- Carries the right dihedral hinge and its servo under a small glider's fixed wing.
- Datum: hinge axis; x inboard, y aft from the front hinge's middle, z up.
- Panel knuckles, 2.6 mm in diameter: 3.0 mm long at y 0, 2.4 mm at y 59.7. The front one locates the panel.
- Hinge pin: 0.8 mm wire pushed in from behind, with an 8.5 mm leg pointing inboard at y 65.7. It must hold without glue and come free by fingernail.
- Wing skin: 1.5 mm foam, cambered, its underside 1.2 mm above the axis at the middle of each hinge and 1.9 mm midway between them; edge notches 4.2 mm long, 40 and 70 mm from the leading edge.
- Spars: 1.5 × 4 mm, the front one ending at x 2.9, y −3.7, the rear one at x 3.4, y 53.3.
- Servo: ears against y −2, holes at x 17.75 and 41.75, z −8.25, for 1.6 mm thread-forming screws.
- A flat three-core lead, 1.8 × 0.6 mm, is held near y 41.
- Pushrod force up to 13 N at stall. 5 a year.

Hinge, servo and spars have to agree in position, so one sintered PA12 piece holds them all. No tool is needed for five a year.

A flange 4.5 mm wide and 0.8 mm thick follows the foam's underside, with a web below it and two lugs for the notches. Each fork has two 2.2 mm cheeks with 3.6 mm between them. That leaves 0.3 mm a side at the front knuckle and 0.6 mm at the rear, so only the front one locates the panel. The bores are printed slightly small and drilled to 0.85 mm, a push fit on the wire.

The pin's leg enters a jaw 6.5 mm from the axis, and a sprung tongue with a 0.5 mm barb closes behind it. The barb overlaps the wire by 0.4 mm, and the tongue bends that far to let it pass.

Sockets take the ends of both spars. A rail behind the front spar carries two 3.6 mm posts with 1.3 mm pilot holes, from which the servo hangs. A small hook with a narrow mouth holds the lead.

The model, in CadQuery:

```python
"""Right centre rib."""

import math
import cadquery as cq

FOAM = 1.5  # polystyrene foam sheet
SKIN = 96  # unrolled, for a chord of 95
NOSE_R, NOSE_TURN = 60, 25  # drooped leading edge
CREST = 2  # straight between the two radii
BACK_R, BACK_TURN = 600, 4.5  # straight from here to the trailing edge
ENTRY = 23.7  # slope of the skin at the leading edge
VEE, ROOT_R = 11, 80  # fixed dihedral of the centre wing, and its radius at the root
HALF_RUN = 68  # from the root radius to the hinge
SPAR_YS = (19.6, 76.5)  # behind the leading edge, along the chord; the front one runs through the servo's posts
SPAR_T = 1.5
SPAR_DEPTH = 4
SPAR_SHORT = 3.5
LUG_STATIONS, LUG_W, LUG_L, LUG_SUNK = (40, 70), 1.2, 4, 0.2  # each hinge rib has two lugs in notches of the foam's edge
GLUE_PLAY, WALL = 0.1, 0.8  # glue line a side; wall of printed pieces
LEAD_IN = 0.3
KNUCKLE_STATIONS, AXIS_DROP = (24, 84), 1.2  # the axis lies this far under the foam
PIN_D = 0.8
PIN_TURN = 80
CATCH_AT, CATCH_L, CATCH_BARB = 6.5, 6, 0.4  # the leg clicks into a catch this far from the axis; a fingernail frees it to change a panel
KNUCKLE_D, FORK_L, CHEEK_L = 2.6, 8, 2.2
FORK_BORE = 0.85
DRILL_STOCK = 0.01  # a side, on top of the 0.1 to 0.2 by which sintered bores come out small
RIB_FROM, RIB_TO = 19, 89  # the ribs end at their forks, where the drill's nut needs room
RIB_IN, RIB_W, RIB_DEPTH = 1.6, 4.5, 2
SERVO_DROP, SERVO_RAIL_W, SERVO_RAIL_DEPTH = 4, 5, 3  # the servo hangs under the front spar, from a rail glued behind it
POST_W, POST_L, POST_NECK, EARS_Y = 3.6, 4, 3.4, -2
HOOK_Y = 41  # holds the flap lead's loop, inboard of the hinge
HOOK_L, HOOK_GAP, HOOK_DROP, HOOK_MOUTH = 3.2, 1.4, 0.8, 0.5  # the lead is pushed in edgewise through the mouth
SERVO_L, SERVO_W, SERVO_PITCH = 20, 8.5, 24  # 3.7 g class
EAR_PILOT = 1.3
DIHEDRAL_SERVO_X = -24
ROD_PLAY = 0.1
ROD_BEND = 2.5


def sin(degrees):
    return math.sin(math.radians(degrees))


def cos(degrees):
    return math.cos(math.radians(degrees))


def heading(a, b):
    return math.degrees(math.atan2(b[1] - a[1], b[0] - a[0]))


def polar(at, length, degrees):
    return at[0] + length * cos(degrees), at[1] + length * sin(degrees)


NOSE_END = NOSE_R * math.radians(NOSE_TURN)
BACK_START = NOSE_END + CREST
BACK_END = BACK_START + BACK_R * math.radians(BACK_TURN)


def slope(station):
    """Angle of the skin to the chord."""
    back = min(max(station, BACK_START), BACK_END) - BACK_START
    return ENTRY - math.degrees(min(station, NOSE_END) / NOSE_R + back / BACK_R)


def skin(station, depth=0):
    """Place (y, z) in the section; the leading edge is the origin and the chord lies along y."""
    at, start = (0, 0), 0
    for end, radius in ((NOSE_END, NOSE_R), (BACK_START, 0), (BACK_END, BACK_R), (math.inf, 0)):
        a, b = slope(start), slope(min(station, end))
        at = polar(at, 2 * radius * sin((a - b) / 2) if radius else min(station, end) - start, (a + b) / 2)
        if station <= end:
            return polar(at, depth, b - 90)
        start = end


def on_skin(x, station, depth=0):
    """Frame on the skin: y along it, z out of it."""
    return cq.Location((x, *skin(station, depth)), (1, 0, 0), slope(station))


def spar_place(y):
    """In the wing's frame: the middle of a spar's upper edge, which touches the foam."""
    z = min(z for at, z in (skin(s / 10, FOAM) for s in range(SKIN * 10)) if abs(at - y) <= SPAR_T / 2)
    return cq.Location((0, y, z))


# the straight part of the left half, in the wing
HALF = cq.Location((0, 0, ROOT_R)) * cq.Location((0, 0, 0), (0, 1, 0), -VEE) * cq.Location((0, 0, -ROOT_R))
KNUCKLES = [skin(s, FOAM + AXIS_DROP) for s in KNUCKLE_STATIONS]
KNUCKLE_YS = (0, math.dist(*KNUCKLES))
AXIS = cq.Location((0, *KNUCKLES[0]), (1, 0, 0), heading(*KNUCKLES))  # y along the hinge, from the front knuckle
SECTION_AT_AXIS = cq.Plane(AXIS.inverse * cq.Location(cq.Plane.named("YZ")))
SPARS = [spar_place(y) for y in SPAR_YS]
SHAFT_DROP = SERVO_DROP + SERVO_W / 2


def follow_skin(section, stations, depth):
    for a, b in zip(stations, stations[1:]):
        if abs(slope(a) - slope(b)) < 1e-9:
            section = section.lineTo(*skin(b, depth))
        else:
            section = section.threePointArc(skin((a + b) / 2, depth), skin(b, depth))
    return section


def band(x, start, end, top, bottom):
    """Section, at x in the hinge's frame, of a layer that follows the skin between two stations and two depths."""
    stations = [start, *(s for s in (NOSE_END, BACK_START, BACK_END) if start < s < end), end]
    section = cq.Workplane(SECTION_AT_AXIS).workplane(offset=x).moveTo(*skin(start, top))
    section = follow_skin(section, stations, top).lineTo(*skin(end, bottom))
    return follow_skin(section, stations[::-1], bottom).close()


def lead_hook():
    """C-shaped hook with its mouth to the rear."""
    outer, inner = HOOK_L / 2 + WALL, HOOK_L / 2
    floor = -HOOK_DROP - HOOK_GAP
    return (
        cq.Workplane("YZ", origin=(-RIB_IN - RIB_W, HOOK_Y, 0))
        .polyline([
            (-outer, AXIS_DROP), (outer, AXIS_DROP), (outer, -HOOK_DROP), (-inner, -HOOK_DROP),
            (-inner, floor), (inner, floor), (inner, -HOOK_DROP - HOOK_MOUTH), (outer, -HOOK_DROP - HOOK_MOUTH),
            (outer, floor - WALL), (-outer, floor - WALL),
        ])
        .close()
        .extrude(WALL)
    )


def knuckle(y, length, bore):
    """Round about the hinge's axis, with a foot that reaches the rib's web."""
    r, foot, foot_top = KNUCKLE_D / 2, RIB_IN + WALL, 0.3
    return (
        cq.Workplane("XZ", origin=(0, y + length / 2, 0))
        .moveTo(0, -r)
        .lineTo(-foot, -r)
        .lineTo(-foot, foot_top)
        .lineTo(-math.sqrt(r**2 - foot_top**2), foot_top)
        .threePointArc((r, 0), (0, -r))
        .close()
        .extrude(length)
        .faces(">Y")
        .workplane(origin=(0, 0, 0))
        .cskHole(bore - 2 * DRILL_STOCK, bore + LEAD_IN, 60)
    )


def rib_bar(knuckles, bore):
    """In the hinge's frame: a flange under the foam with two lugs, a web, the lead's hook, and knuckles, each a place y and a length."""
    above = cq.Workplane(origin=(0, 0, -RIB_DEPTH)).box(200, 200, 20, centered=(True, True, False))
    rib = band(-RIB_IN, RIB_FROM, RIB_TO, FOAM, FOAM + 2 * RIB_DEPTH).extrude(-WALL).intersect(above)
    rib = rib.union(band(-RIB_IN, RIB_FROM, RIB_TO, FOAM, FOAM + WALL).extrude(-RIB_W))

    lug_h = FOAM + WALL / 2 - LUG_SUNK
    lug = (
        cq.Workplane(origin=(0, 0, -lug_h))
        .box(LUG_W, LUG_L, lug_h, centered=(True, True, False))
        .edges(">Z and |X")
        .chamfer(LEAD_IN)
    )
    for station in LUG_STATIONS:
        place = AXIS.inverse * on_skin(-RIB_IN - LUG_W / 2, station, LUG_SUNK)
        rib = rib.union(cq.Workplane(obj=lug.val().moved(place)))

    rib = rib.union(lead_hook())
    for y, length in knuckles:
        rib = rib.union(knuckle(y, length, bore))
    return rib


CHEEKS = [(y + way * (FORK_L - CHEEK_L) / 2, CHEEK_L) for y in KNUCKLE_YS for way in (-1, 1)]
POST_XS = [DIHEDRAL_SERVO_X + (SERVO_W - SERVO_L) / 2 + way * SERVO_PITCH / 2 for way in (-1, 1)]
PIN_TO = KNUCKLE_YS[1] + FORK_L / 2 + ROD_BEND * PIN_D


def pin_catch():
    """Jaw on the rib's flange, and a sprung tongue whose barb closes behind the hinge pin's leg. In the pin's frame."""
    side, jaw, mouth = (PIN_D + ROD_PLAY) / 2, 1.7, 2 * PIN_D
    barb = PIN_D - CATCH_BARB - side
    catch = (
        cq.Workplane("XY", origin=(0, PIN_TO, -CATCH_AT))
        .polyline([
            (-jaw, -CATCH_L), (side + WALL, -CATCH_L), (side + WALL, mouth),
            (side + 0.1, mouth), (barb, PIN_D), (barb, side), (side, side), (side, 2 * WALL - CATCH_L),
            (-side, 2 * WALL - CATCH_L), (-side, PIN_D), (-side - LEAD_IN, mouth), (-jaw, mouth),
        ])
        .close()
        .extrude(-WALL)
    )
    root = cq.Workplane(origin=(-jaw, PIN_TO - CATCH_L, -CATCH_AT)).box(
        jaw - side, CATCH_L / 2 + WALL, RIB_W / 2, centered=False
    )
    return catch.union(root)


def make_left_centre_rib():
    """Hinge forks with the pin's catch, sockets for both spars, and a rail with two posts for the dihedral servo."""
    far, rail_station = POST_XS[0] - POST_W / 2, KNUCKLE_STATIONS[0] + EARS_Y - WALL
    hinge = HALF * cq.Location((HALF_RUN, 0, 0)) * AXIS
    spar_end = HALF * cq.Location((HALF_RUN - SPAR_SHORT + GLUE_PLAY, 0, -SPAR_DEPTH))
    ends = [hinge.inverse * spar * spar_end for spar in SPARS]

    rib = rib_bar(CHEEKS, FORK_BORE)
    rib = rib.union(pin_catch().rotate((0, 0, 0), (0, 1, 0), PIN_TURN))

    rail = band(far, rail_station, rail_station + SERVO_RAIL_W, FOAM, FOAM + WALL).extrude(-far - RIB_IN - RIB_W)
    rail_web = cq.Workplane(origin=(far, EARS_Y - POST_NECK / 2, WALL / 2 - SERVO_RAIL_DEPTH)).box(
        -far - RIB_IN - RIB_W / 2, POST_NECK / 2, SERVO_RAIL_DEPTH, centered=False
    )
    rib = rib.union(rail).union(rail_web)

    necks = (
        cq.Workplane(origin=(0, EARS_Y - POST_NECK, -SHAFT_DROP))
        .pushPoints([(x, 0) for x in POST_XS])
        .box(POST_W, POST_NECK, SHAFT_DROP + WALL / 2, centered=(True, False, False))
    )
    ears = [(x, -SHAFT_DROP) for x in POST_XS]
    posts = cq.Workplane("XZ", origin=(0, EARS_Y, 0)).pushPoints(ears).circle(POST_W / 2).extrude(POST_L)
    pilots = cq.Workplane("XZ", origin=(0, EARS_Y, 0)).pushPoints(ears).circle(EAR_PILOT / 2).extrude(POST_L)
    rib = rib.union(necks).union(posts).cut(pilots)

    for end in ends:
        socket = cq.Workplane(cq.Plane(end * cq.Location((WALL - RIB_W, 0, -WALL)))).box(
            RIB_W, SPAR_T + 2 * (GLUE_PLAY + WALL), SPAR_DEPTH + WALL / 2, centered=(False, True, False)
        )
        spar = cq.Workplane(cq.Plane(end * cq.Location((-HALF_RUN, 0, 0)))).box(
            HALF_RUN, SPAR_T + 2 * GLUE_PLAY, 2 * SPAR_DEPTH, centered=(False, True, False)
        )
        rib = rib.union(socket).cut(spar)
    return rib


result = make_left_centre_rib().mirror("YZ", (0, 0, 0))
```
